Where two links of a robot arm turn on each other, the seam must keep out dust and splashes.
- One link has a flat face with a 109.4 mm spigot standing on it.
- The other has a recess of 115.2 mm diameter around that spigot. Its floor lies 2.4 mm from the face, and the visible seam is 0.5 mm.
- A soft O-ring, 112 mm inside with a 1.5 mm cord, lies on the recess floor. It should not rub on the turning face.
- This piece fills the room between O-ring and face.
- Speed is up to 180°/s, back and forth, without grease.
- Drag must stay low, because the joint senses contact from its motor current.

The O-ring should seal and push, while something slippery does the sliding. PTFE runs dry with little friction, and at 57 mm radius the speed is only 0.18 m/s. Plain PTFE would soon wear away much of the O-ring's 0.3 mm squeeze, so the ring is of a grade filled with carbon and graphite, which wears far more slowly and spares the face.

The height comes from the O-ring. Squeezed by a fifth, from 1.5 to 1.2 mm, it seals with a light push, and 1.2 mm of the 2.4 mm room is left for the ring.

It is 109.6 mm inside and 114.8 mm outside. That gives 0.1 mm of play a side on the spigot and 0.2 mm in the recess, so it can settle flat on the face without binding. The two edges on the O-ring's side have 0.3 mm chamfers, so they don't cut the cord. So thin a plain ring is turned and parted off from tube, with no mould to pay for.

The part in CadQuery (millimetres):

```python
"""Large slide ring."""

import cadquery as cq

# Hat type strain wave gear, size 25
gear_r = 55

SLIDE_RING_H, SLIDE_RING_W = 1.2, 2.4
spigot_r = gear_r - 0.3

inner, outer = spigot_r + 0.1, gear_r + SLIDE_RING_W

body = (
    cq.Workplane("XY")
    .circle(outer)
    .circle(inner)
    .extrude(SLIDE_RING_H)
    .faces(">Z")
    .edges()
    .chamfer(0.3)
)

result = body
```
